- Task: turn the pull of a link into the nod of a toy worm's neck, from one flank.
- Datum: the neck's pivot axis; depths are outward from the toy's middle plane, in mm.
- Neck: a square hole, 3.04 across flats at its mouth and drafted 0.6 degrees, from 4.85 in to the middle plane, where a matching lever enters from the other side. Each flat has a crush rib; opposite ribs stand 2.8 apart.
- Tower lug: a 4.0 bore from 5.1 to 9.1, which carries the pivot.
- Link: a sleeve with a 2.8 bore, from 10.3 to 14.1 deep, its axis 19 from the pivot and 109.5 degrees from one of the square's flat directions.
- The link already hangs on its crank when this part is pushed in from the side.
- Motion: 18 degrees, 39 times a minute.
- Load: 6 N at the link, so 114 N mm at the pivot.
- Pushed in by a child. 60,000 a year.

The link's sleeve is already in place and must be entered from outside, so the lever goes out, up and back in. A shank passes through the lug, an arm stands outside the sleeve from 14.9 mm, and a pin at its end points inward through the link's sleeve. Shank and pin are parallel, so one sideways push seats both.

That detour sets the material. The 114 N mm twists the outward stub, 3 x 2.5 mm, to about 30 MPa in shear. ABS would yield near 23; polycarbonate holds to about 35. It is injection moulded.

The shank is 3.8 mm across, with 0.2 mm of play in the lug. Its end narrows to a 3 mm square key that drives the neck on its flats, and stops 0.2 mm short of the middle plane to leave room for the opposite lever. The key is up to 0.2 mm tight across the neck's crush ribs, which hold the lever in. The arm's edges are rounded by 0.55 mm for the child's fingers. A knob 5 mm across backs the 2.6 mm pin.

CAD program (build123d, mm):

```python
"""Mirror lever: drawn as the opposite hand, then mirrored.

The neck's pivot is the Z axis and the toy's middle plane is Z = 0; in the finished part, outward is -Z.
"""

import math
from functools import cache
from build123d import *

CORE_DRAFT = 0.6  # on the key
END_PLAY = 0.15
LEAD_IN = 0.3
LEVER = 19
LUG_OUT = 9.1
SHANK_D = 3.8
KEY = 3
KEY_CORNERS = 0.7
KEY_TIP = 0.2
COLLAR_D, COLLAR_WIDTH = 4.4, 0.8
LEVER_X, LEVER_WIDTH, LEVER_THICK, LEVER_RISE, LEVER_CRANK = 16.4, 3, 2.5, 12.4, 19.5
KNOB_D, KNOB_IN, KNOB_OUT, LEVER_PIN_D, LEVER_PIN_IN = 5, 14.3, 20, 2.6, 9.6
NECK_HALF = 4.85


def polar(centre, radius, angle):
    return centre[0] + radius * math.cos(math.radians(angle)), centre[1] + radius * math.sin(math.radians(angle))


LEVER_PIN = polar((0, 0), LEVER, 90 + LEVER_CRANK)


def level(z):
    return Plane.XY.offset(z)


def stud(places, d, start, end, taper=CORE_DRAFT, mode=Mode.ADD):
    """Round bosses or holes, d across at the height start and narrowing toward the height end."""
    height, upright = abs(end - start), (Align.CENTER, Align.CENTER, Align.MIN)
    with Locations(*(Location((*at, start), (0 if end > start else 180, 0, 0)) for at in places)):
        if taper:
            Cone(d / 2, d / 2 - height * math.tan(math.radians(taper)), height, align=upright, mode=mode)
        else:
            Cylinder(d / 2, height, align=upright, mode=mode)


def peg(places, d, start, end):
    """Straight pegs with a lead-in on their tips."""
    way = math.copysign(LEAD_IN, end - start)
    stud(places, d, start, end - way, 0)
    stud(places, d, end - way, end, 30)


def key_section(across, z, angle=0):
    """The square of a lever's key, with its corners cut off inside the shank."""
    with BuildSketch(level(z)) as sketch:
        Rectangle(across, across, rotation=angle)
        Rectangle(across + KEY_CORNERS, across + KEY_CORNERS, rotation=angle + 45, mode=Mode.INTERSECT)
    return sketch.sketch


def is_corner(part, edge):
    """True where the two faces at an edge meet at an angle."""
    a, b = (f.normal_at(edge @ 0.5) for f in part.faces() if edge in f.edges())
    return a.dot(b) < 0.9


@cache
def make_lever():
    """The opposite hand of this lever, with outward as +Z; Y runs up its arm."""
    half, outer = LEVER_THICK / 2, LEVER_X + LEVER_WIDTH / 2
    pin_x, pin_y = LEVER_PIN
    with BuildPart() as part:
        with BuildSketch(Plane.ZY):
            Polygon((LUG_OUT + END_PLAY, -LEVER_WIDTH / 2), (outer, -LEVER_WIDTH / 2), (outer, LEVER), (outer - LEVER_WIDTH, LEVER), (outer - LEVER_WIDTH, LEVER_WIDTH / 2), (LUG_OUT + END_PLAY, LEVER_WIDTH / 2), align=None)
            corners = sorted((v for v in vertices() if LUG_OUT + 1 < v.X and v.Y < LEVER_RISE), key=lambda v: v.Y)
            fillet(corners[0], 3.2)
            fillet([v for v in vertices() if abs(v.X - corners[1].X) + abs(v.Y - corners[1].Y) < 0.01], 0.9)
        extrude(amount=10, both=True)
        with BuildSketch():
            Polygon((-half, -3), (half, -3), (half, LEVER_RISE + 0.5), (pin_x + 1.2, pin_y + 0.6), (pin_x - 0.6, pin_y - 2.1), (-half, LEVER_RISE - 0.6), align=None)
            fillet([v for v in vertices() if abs(v.Y - LEVER_RISE) < 1], 4.5)
        extrude(amount=KNOB_OUT, mode=Mode.INTERSECT)
        ends = [f for f in part.faces() if f.center().Z < LUG_OUT + 0.2 or (f.center().X < pin_x + 0.5)]
        fillet([e for e in part.edges() if not any(e in f.edges() for f in ends) and e.length > 0.01 and is_corner(part.part, e)], 0.55)
        stud([(0, 0)], COLLAR_D, LUG_OUT + END_PLAY, LUG_OUT + END_PLAY + COLLAR_WIDTH, 10)
        stud([(0, 0)], SHANK_D, LUG_OUT + END_PLAY, NECK_HALF, 0)
        extrude(key_section(KEY, NECK_HALF), KEY_TIP - NECK_HALF, taper=CORE_DRAFT)
        chamfer(part.edges().group_by(Axis.Z)[0], LEAD_IN)
        with BuildPart() as knob:
            stud([LEVER_PIN], KNOB_D, KNOB_IN, outer + 0.4, 0)
            fillet(knob.edges().group_by(Axis.Z)[-1], 0.3)
            stud([LEVER_PIN], KNOB_D - 1.2, outer + 0.4, KNOB_OUT, 0)
            fillet(knob.edges().group_by(Axis.Z)[-1], 1.3)
        peg([LEVER_PIN], LEVER_PIN_D, KNOB_IN, LEVER_PIN_IN)
    return part.part


piece = make_lever()

with BuildPart() as other:
    add(mirror(piece, Plane.XY, mode=Mode.PRIVATE))

result = other.part
```
